We need the roof of a sheet-metal hood that covers electrical gear beside a tractor's engine bay. The hood lifts off in one piece.

Datum: the roof's front inner corner; sizes are outboard, back and up. The inner edge runs through (0, 0, 0), (0, 399, 118), (0, 1137, 122) and (0, 1407, −5). At those stations the roof is 310, 350, 323 and 524 wide, and other skins are welded along its edges.

A flange under the middle part has M6 threads 42 outboard, at 457, 767 and 1,077 back. Five M12 antennas stand at (100, 697), (287, 997), (307, 1119), (276, 832) and (286, 915). A work lamp needs two M5 threads at (70, 147) and (110, 147). It lives in sun, rain and vibration; ten a year.

The roof has three flat faces that meet on level, parallel lines, so one sheet with two bends makes it: about 16° at the front and 25° at the rear. That avoids two welded seams over electrical gear, where a leak would matter most. DC01 of 2.3 mm bends and welds well and takes paint. At ten a year laser and brake need no tooling.

The three holes over the flange are 9 mm for M6 screws. A hood welded from several skins won't repeat exactly, and this gives 1.5 mm each way to find the threads. But an M6 button head is only 10.5 mm wide: centred it bears on a rim of 0.75 mm, and 1.5 mm off centre it leaves the hole 0.75 mm open on one side, where rain gets in and the grip is poor. So each of the three screws gets an ISO 7093 washer under its head, 18 mm outside and 1.6 mm thick: 1.5 mm off centre it still laps the hole's edge by nearly 3 mm. Through washer and sheet, an M6 x 10 screw reaches 6.1 mm into the flange's thread, a full diameter. The model doesn't have these washers yet.

The antennas get 12.5 mm holes, close round their M12 stems. The sheet is too thin for an M5 thread, so the two lamp holes are 6.4 mm and take self-clinching nuts. All holes lie in flat faces, away from the bends; the two for the nuts are drilled to size.

CAD program (build123d, mm):

```python
"""Roof of the left pod's hood. The brief's datum lies at (590, -1177, 1540), on the sheet's underside; x points outboard, y back and z up."""

import math
from functools import cache
from build123d import *

def polar(radius, angle, centre=(0, 0)):
    return centre[0] + radius * math.cos(math.radians(angle)), centre[1] + radius * math.sin(math.radians(angle))


def grid(xs, ys):
    return [(x, y) for x in xs for y in ys]


def sized(points, size):
    return [(*point, size) for point in points]


T2 = 2.28
T3 = 3.04
T5 = 4.76
T6 = 6.35
BEND_RADIUS = {T2: 2.5, T3: 3.2, T5: 6.4, T6: 8}
CLINCH = {4: (5.4, 7.9, 2), 5: (6.4, 8.7, 2), 6: (8.7, 11, 4)}  # self-clinching nuts: hole, body and its height
POD_X = 590
FLOOR_AT, FLOOR_RISE = (-1311, 765), 18.8
POD_CORE = (900, -500, 1350)
SILL_NOSE_X, SILL_FRONT_X, SILL_REAR_Y, POD_TAIL = 760, 1255, 100, (1100, 290)
WAIST_NOSE, WAIST_FRONT, WAIST_REAR = (822, -1381, 1013), (1303, -1025, 1090), (1318, 100, 1350)
EAVES_NOSE, EAVES_FRONT, EAVES_REAR, EAVES_TAIL = (900, -1177, 1540), (1228, None, 1602), (None, 80, 1590), (None, 230, 1535)
RIDGE_FRONT, RIDGE_REAR = (940, -778, 1658), (None, -40, 1662)
HOOD_SCREW_AT = 42  # M6 screws in 9 mm holes, each with a washer of 18 outside under its head
BROW_FIXING = grid((660, 700), [-1030])  # two screws on each hood take a work lamp
ANTENNAS = {"Short antenna": [(690, -480), (877, -180), (897, -58)], "Long antenna": [(866, -345), (876, -262)]}
UP = (0, 0, 1)
BACK = (0, 1, 0)
LEFT = (1, 0, 0)


def shaped(bodies, less=()):
    """One piece from the features that are added and those that are taken away."""
    with BuildPart() as part:
        add(bodies)
        if less:
            add(less, mode=Mode.SUBTRACT)
    return part.part


def normal_of(corners):
    points = [Vector(c) for c in corners]
    return sum((a.cross(b) for a, b in zip(points, points[1:] + points[:1])), Vector()).normalized()


def lying(point, *facets):
    """The point with its open coordinates (None) worked out so that it lies in the planes of the facets."""
    planes = [(normal_of(f), Vector(f[0])) for f in facets]
    planes += [(way, way * value) for way, value in zip((Vector(LEFT), Vector(BACK), Vector(UP)), point) if value is not None]
    (a, p), (b, q), (c, r) = planes
    return tuple((b.cross(c) * a.dot(p) + c.cross(a) * b.dot(q) + a.cross(b) * c.dot(r)) / a.dot(b.cross(c)))


def inset(corners, margins):
    """A flat polygon in space with each side moved inward by its margin."""
    points, normal, moved = [Vector(c) for c in corners], normal_of(corners), []
    for k, here in enumerate(points):
        before, after = (here - points[k - 1]).normalized(), (points[(k + 1) % len(points)] - here).normalized()
        moved.append(here + (after * margins[k - 1] - before * margins[k]) / before.cross(after).dot(normal))
    return moved


def folded(thickness, facets, behind, holes=(), windows=(), radius=None):
    """Sheet folded along the sides that its facets share. The metal lies on the side away from the point behind the first facet.
    Holes are (x, y, z, d); windows are faces that lie in a facet."""
    facets, inside = [[Vector(c) for c in facet] for facet in facets], radius or BEND_RADIUS[thickness]
    if normal_of(facets[0]).dot(facets[0][0] - Vector(behind)) < 0:
        facets[0].reverse()
    same = lambda a, b: (a - b).length < 1e-4
    sides_of = lambda facet: list(zip(facet, facet[1:] + facet[:1]))
    margins, bends = [[0] * len(facet) for facet in facets], []
    for j in range(1, len(facets)):
        i, k, a, b = next((i, k, a, b) for i in range(j) for k, (a, b) in enumerate(sides_of(facets[i])) if all(any(same(p, c) for c in facets[j]) for p in (a, b)))
        if any(same(a, p) and same(b, q) for p, q in sides_of(facets[j])):
            facets[j].reverse()
        m = next(m for m, corner in enumerate(facets[j]) if same(corner, b))
        first, second, line = normal_of(facets[i]), normal_of(facets[j]), (b - a).normalized()
        angle = math.atan2(first.cross(second).dot(line), first.dot(second))
        radius = inside if angle > 0 else -inside - thickness
        margins[i][k] = margins[j][m] = radius * math.tan(angle / 2)
        bends.append((i, k, j, m, line, math.degrees(angle), radius))
    flats, normals = [inset(f, m) for f, m in zip(facets, margins)], [normal_of(f) for f in facets]
    faces, cuts = [Face(Wire.make_polygon(f)) for f in flats], [[] for _ in flats]
    planes = [Plane(f[0], z_dir=n) for f, n in zip(flats, normals)]

    def nearest(point):
        near = [k for k, plane in enumerate(planes) if abs(plane.to_local_coords(point).Z) < 2 * thickness]
        return near[0] if len(near) == 1 else min(near, key=lambda k: faces[k].distance_to(point))

    for *at, d in holes:
        k = nearest(Vector(at))
        cuts[k].append(Wire.make_circle(d / 2, Plane(Vector(at).project_to_plane(planes[k]), z_dir=normals[k])))
    for window in windows:
        cuts[nearest(window.center())].append(window.outer_wire())
    features = [Solid.extrude(Face(face.outer_wire(), inner), normal * thickness) for face, inner, normal in zip(faces, cuts, normals)]
    for i, k, j, m, line, angle, radius in bends:
        (a, b), (d, c) = sides_of(flats[i])[k], sides_of(flats[j])[m]
        axis, rise = Axis(a - normals[i] * radius, line), normals[i] * thickness
        slips = [line * (c - a).dot(line), line * (d - b).dot(line)]
        section = lambda t: Wire.make_polygon([a + slips[0] * t, b + slips[1] * t, b + slips[1] * t + rise, a + slips[0] * t + rise]).rotate(axis, angle * t)
        if max(s.length for s in slips) < 1e-4:
            features.append(Solid.revolve(Face(section(0)), abs(angle), axis if angle > 0 else axis.reverse()))
        else:
            features.append(Solid.make_loft([section(t / 4) for t in range(5)]))
    return shaped(features)


def along_floor(run, rise=0):
    """A point (y, z) so far along a pod's floor and so far above it."""
    return polar(rise, FLOOR_RISE + 90, polar(run, FLOOR_RISE, FLOOR_AT))


@cache
def pod():
    """The corners and facets of the left pod."""
    floor = [(x, *along_floor(run)) for x, run in ((POD_X, 0), (POD_X + 100, 0), (POD_X, 100))]
    inner = lambda p: (POD_X, *p[1:])
    sill = [floor[0], (SILL_NOSE_X, *FLOOR_AT)]
    sill.append(lying((SILL_FRONT_X, None, None), floor, [sill[1], WAIST_NOSE, WAIST_FRONT]))
    sill += [lying((None, SILL_REAR_Y, None), floor, [sill[2], WAIST_FRONT, WAIST_REAR]), lying((*POD_TAIL, None), floor), lying((POD_X, POD_TAIL[1], None), floor)]
    waist = [inner(WAIST_NOSE), WAIST_NOSE, WAIST_FRONT, WAIST_REAR, *sill[4:]]
    eaves = [inner(EAVES_NOSE), EAVES_NOSE, lying(EAVES_FRONT, [WAIST_NOSE, WAIST_FRONT, EAVES_NOSE])]
    eaves.append(lying(EAVES_REAR, [WAIST_FRONT, WAIST_REAR, eaves[2]]))
    eaves.append(lying(EAVES_TAIL, [WAIST_REAR, sill[4], eaves[3]]))
    eaves.append(inner(eaves[4]))
    ridge = [RIDGE_FRONT, lying(RIDGE_REAR, [eaves[2], eaves[3], RIDGE_FRONT])]
    band = [[waist[k], waist[k + 1], eaves[k + 1], eaves[k]] for k in range(5)]
    skirt = [[sill[k], sill[k + 1], waist[k + 1], waist[k]] for k in range(3)] + [[sill[3], sill[4], waist[3]]]
    crown = [eaves[1], *ridge, eaves[4]]
    roof = [[inner(a), a, b, inner(b)] for a, b in zip(crown, crown[1:])]
    shoulder = [[eaves[1], eaves[2], ridge[0]], [eaves[2], eaves[3], ridge[1], ridge[0]], [eaves[3], eaves[4], ridge[1]]]
    wall = [sill[0], waist[0], *map(inner, crown), sill[5]]
    return {"band": band, "skirt": skirt, "roof": roof, "shoulder": shoulder, "wall": wall, "floor": sill}


def on_roof(points, k=1):
    return [lying((x, y, None), pod()["roof"][k]) for x, y in points]


def roof_screws():
    return on_roof(grid([POD_X + HOOD_SCREW_AT], (-720, -410, -100)))


holes = sized(on_roof(sum(ANTENNAS.values(), [])), 12.5)

result = folded(T2, pod()["roof"], POD_CORE, sized(roof_screws(), 9) + sized(on_roof(BROW_FIXING, 0), CLINCH[5][0]) + holes)
```
